- The moving tool of a busbar bender. It presses bar 3 to 10 mm thick, 40 to 150 mm wide and up to 300 MPa strong, standing on edge, round a fixed post, to 90 degrees after springback.
- Datum: its rear plane on the ram's axis, at rest.
- Ram: 31.9 mm nose, entering 18 mm, with a groove 9 mm wide and 28 mm across, centred 9 mm in. The ram can turn; the die must not.
- Post: upright nose of 8 mm radius on a 60 degree taper, 20 mm thick. Its tip is 105 mm ahead at rest and 42 mm ahead after the 63 mm stroke.
- Frame: straps above and below leave 160 mm clear. Each pair has a 20.4 mm gap, open from 80 to 115 mm off the axis.
- Bar-rest bracket: legs 74.6 mm apart, held to the die's sides by M8 screws 37 mm ahead of the datum, 31 and 60 mm above the axis.
- Wiper lip: 1 mm behind the datum.
- Force 166 kN; output 3,000 a year.

Thin bar fixes the V. At 82 degrees it allows 8 degrees for springback. With 60 mm between its shoulders, a 3 mm bar seats just before the stroke ends. The largest bar, at 300 MPa, then needs about 1.33 x 300 x 150 x 10² / 60 = 100 kN. The shoulders are rounded at R5 so that they slide on the copper.

The face is 159 mm tall to back the widest bar, but the ram pushes only in the middle. A round-backed rib, deepest at the centre, stiffens the overhangs, and a 52 mm boss surrounds the socket. That shape suits a drop forging with 5 degrees of draft. It is 42CrMo4, hardened through to 42 HRC, with V, sides and ends milled and the socket ground.

A 20 mm lug at each end reaches 11 mm into the strap gap and stops rotation. The sides are 74 mm apart, with blind M8 holes for the bracket. Between socket and V, 19.7 mm of steel remains.

CAD program (CadQuery, mm):

```python
"""V die. The ends are milled square beside the lugs, so that the shoulders span the whole opening.

The rear plane lies on z = 0; z points ahead along the ram's axis, and -y is up."""

from math import radians, tan
import cadquery as cq

AXIS_Z, OPENING = 135, 160
TONGUE = 20.4
ROD_BORE = 32
DIE_Y, DIE_W, DIE_H, DIE_L, DIE_BACK, DIE_EDGE = 62, 74, OPENING - 1, 68, 24, 3
BOSS_D, BOSS_FOOT, RIB_R, RIB_END_R, RIB_BLEND = 52, 58, 21, 12, 4
DIE_PARTING, DIE_DRAFT, FORGED_H = 31, 5, DIE_H + 9
LUG_W, LUG_T, LUG_TIP = TONGUE - 0.4, 12, OPENING / 2 + 11  # guides between the straps
VEE, VEE_ANGLE, VEE_ROOT, VEE_SHOULDER = 60, 82, 8, 5  # under 90 degrees, to overbend for springback
VEE_DEPTH = VEE / 2 / tan(radians(VEE_ANGLE / 2))
SOCKET_DEPTH, GRUB_Z = 18, 9
SIDE_DEPTH = 20
LEG_Y = 99
KNOB_Z = 166
GUIDE_Z = 195


def section(*points):
    """Half section of a round piece, from (diameter, z) corners."""
    return cq.Workplane("XZ").polyline([(d / 2, z) for d, z in points]).close()


def drilled(d, depth):
    """A blind hole from z = 0 downward, with its drill point."""
    profile = section((0, 0), (d, 0), (d, -depth), (0, -depth - d / 2 * tan(radians(20))))
    return profile.revolve(360, (0, 0, 0), (0, 1, 0))


def drafted(half, low, high):
    """Corners of a section that is widest at the die's parting line."""
    side = [(half - abs(z - DIE_PARTING) * tan(radians(DIE_DRAFT)), z) for z in (low, DIE_PARTING, high)]
    return side + [(-u, z) for u, z in side[::-1]]


def die_forging():
    """A block with a round-backed rib and a boss blended into its back, and a lug at each end."""
    body = (
        cq.Workplane("XY", origin=(0, 0, DIE_BACK + 1))
        .moveTo(RIB_END_R, -FORGED_H / 2)
        .lineTo(0, -FORGED_H / 2)
        .lineTo(0, FORGED_H / 2)
        .lineTo(RIB_END_R, FORGED_H / 2)
        .threePointArc((RIB_R, 0), (RIB_END_R, -FORGED_H / 2))
        .close()
        .revolve(360, (0, 0, 0), (0, 1, 0))
        .union(cq.Workplane(obj=cq.Solid.makeCone(BOSS_D / 2, BOSS_FOOT - BOSS_D / 2, 2 * DIE_BACK)))
    )
    body = body.edges("%BSPLINE").fillet(RIB_BLEND)

    corners = drafted(DIE_W / 2 + 4, DIE_BACK, DIE_L)
    block = (
        cq.Sketch()
        .polygon(corners + corners[:1])
        .vertices("<Y")
        .fillet(2 * DIE_EDGE)
        .reset()
        .vertices(">Y")
        .fillet(DIE_EDGE)
        .reset()
    )
    body = body.union(cq.Workplane("XZ", origin=(0, FORGED_H / 2, 0)).placeSketch(block).extrude(FORGED_H))
    body = (
        body.edges()
        .filter(lambda e: e.geomType() != "LINE" and abs(e.Center().z - DIE_BACK) < 0.1)
        .fillet(RIB_BLEND)
    )

    ends = (
        cq.Workplane("YZ", origin=(-DIE_W, 0, 0))
        .polyline(drafted(FORGED_H / 2 - 0.1, -1, DIE_L + 1))
        .close()
        .extrude(2 * DIE_W)
    )
    lugs = (
        cq.Workplane("XY", origin=(0, 0, DIE_PARTING))
        .box(LUG_W + 4, 2 * LUG_TIP, LUG_T)
        .edges()
        .fillet(LUG_T / 2 - 0.5)
    )
    return body.intersect(ends).union(lugs)


def vee_cut():
    """The V with its round root and shoulders, as a solid to take away."""
    corners = [
        (-DIE_W / 2, DIE_L),
        (-VEE / 2, DIE_L),
        (0, DIE_L - VEE_DEPTH),
        (VEE / 2, DIE_L),
        (DIE_W / 2, DIE_L),
        (DIE_W / 2, DIE_L + 5),
        (-DIE_W / 2, DIE_L + 5),
    ]
    shoulders = cq.selectors.BoxSelector((-VEE / 2 - 1, DIE_L - 1, -1), (VEE / 2 + 1, DIE_L + 1, 1))
    vee = (
        cq.Sketch()
        .polygon(corners + corners[:1])
        .vertices("<Y")
        .fillet(VEE_ROOT)
        .reset()
        .vertices(shoulders)
        .fillet(VEE_SHOULDER)
        .reset()
    )
    return cq.Workplane("XZ", origin=(0, DIE_H, 0)).placeSketch(vee).extrude(2 * DIE_H)


die = (
    die_forging()
    .cut(vee_cut())
    .intersect(cq.Workplane("XY").box(DIE_W, 2 * LUG_TIP + 2, 3 * DIE_L))
    .cut(
        cq.Workplane("XY")
        .rarray(LUG_W + DIE_W, DIE_H + 20, 2, 2)
        .box(DIE_W, 20, DIE_L, centered=(True, True, False))
    )
    .cut(cq.Workplane("XY").circle(ROD_BORE / 2).extrude(SOCKET_DEPTH))
    .cut(cq.Workplane("YZ", origin=(0, 0, GRUB_Z)).circle(4).extrude(DIE_W))
)
for way in (1, -1):
    for z in (KNOB_Z, GUIDE_Z):
        die = die.cut(
            drilled(8, SIDE_DEPTH)
            .rotate((0, 0, 0), (0, 1, 0), way * 90)
            .translate((way * DIE_W / 2, AXIS_Z - z, LEG_Y - DIE_Y))
        )

result = die
```
